- One of two plates that straddle the head of a bench leg and tie it to the frame under the top.
- Datum: the axis of a drive shaft that passes square through the plate. The shaft is a hexagon, 11 mm across its corners, and turns.
- Two steel rails run past, one on each side. Their facing sides are 42.5 mm from the axis, and they reach from 12.5 mm below it to 32 mm above. Their corners are rounded to 3 mm.
- A flat plate that seats on the leg's end lies across the top edge, 25.5 mm above the axis.
- The leg's wall lies flat against the inner face. Four M6 screws clamp it, at 16 mm either side and 33 mm below the axis, and at 26 mm either side and 16 mm above.
- The fixed part of the leg comes up to 65 mm below the axis.
- Load: 90 N m in the plate's plane, from a lean on the bench's edge.
- 20,000 a year.

The plate joins steel rails for good, so it is weldable mild steel, 2.66 mm thick, blanked with all its holes punched and coated after welding.

Its upper part is 85 mm wide and just fills the space between the rails. Each side is 38 mm high, of which its own 2 mm corners and the rails' 3 mm corners leave 33 mm to weld. A moment of 90 N m across 85 mm puts about 1,060 N on each weld, or 16 MPa with a 2 mm throat.

The lower screws sit below the rails, so a tab 51 mm wide reaches down to 41 mm under the axis. It leaves 8 mm from the screws' centres to the bottom edge and 9.5 mm to the sides. The corners where the tab meets the wide part are rounded to 4 mm, because the moment passes there.

Screw holes are 6.6 mm. The shaft hole is 13 mm, 1 mm clear of the hexagon's corners all round.

CAD program (CadQuery, mm):

```python
"""Cheek."""

import cadquery as cq

TOP_T = 25
HEIGHT = 974
UNDER = HEIGHT - TOP_T
M6_CLEAR = 6.6
PLATE_T, CORNER_R = 2.66, 4
HEAD_TOP = UNDER - 6.5
AXIS_Z = 917
RAIL_W = 19.05
RAIL_H = 44.45
RAIL_Y = 52
CHEEK_TAB_W = 51
CHEEK_DROP = 41
CHEEK_W = 2 * RAIL_Y - RAIL_W
HEAD_BOLTS = [(s * y, z) for y, z in ((16, -33), (26, 16)) for s in (-1, 1)]  # about the shaft
SHAFT_HOLE = 13
RAIL_DROP, CHEEK_TOP = AXIS_Z - (UNDER - RAIL_H), HEAD_TOP - AXIS_Z


def mirrored(half):
    return half + [(-x, y) for x, y in reversed(half) if x]


CHEEK_OUTLINE = mirrored([(CHEEK_TAB_W / 2, -CHEEK_DROP), (CHEEK_TAB_W / 2, -RAIL_DROP),
                          (CHEEK_W / 2, -RAIL_DROP), (CHEEK_W / 2, CHEEK_TOP)])

result = (
    cq.Workplane("XY")
    .polyline(CHEEK_OUTLINE)
    .close()
    .extrude(PLATE_T)
    .edges("|Z except (<X or >X)")
    .fillet(CORNER_R)
    .edges("|Z and (<X or >X)")
    .fillet(2)
    .faces(">Z")
    .workplane(origin=(0, 0, 0))
    .hole(SHAFT_HOLE)
    .pushPoints(HEAD_BOLTS)
    .hole(M6_CLEAR)
)
```
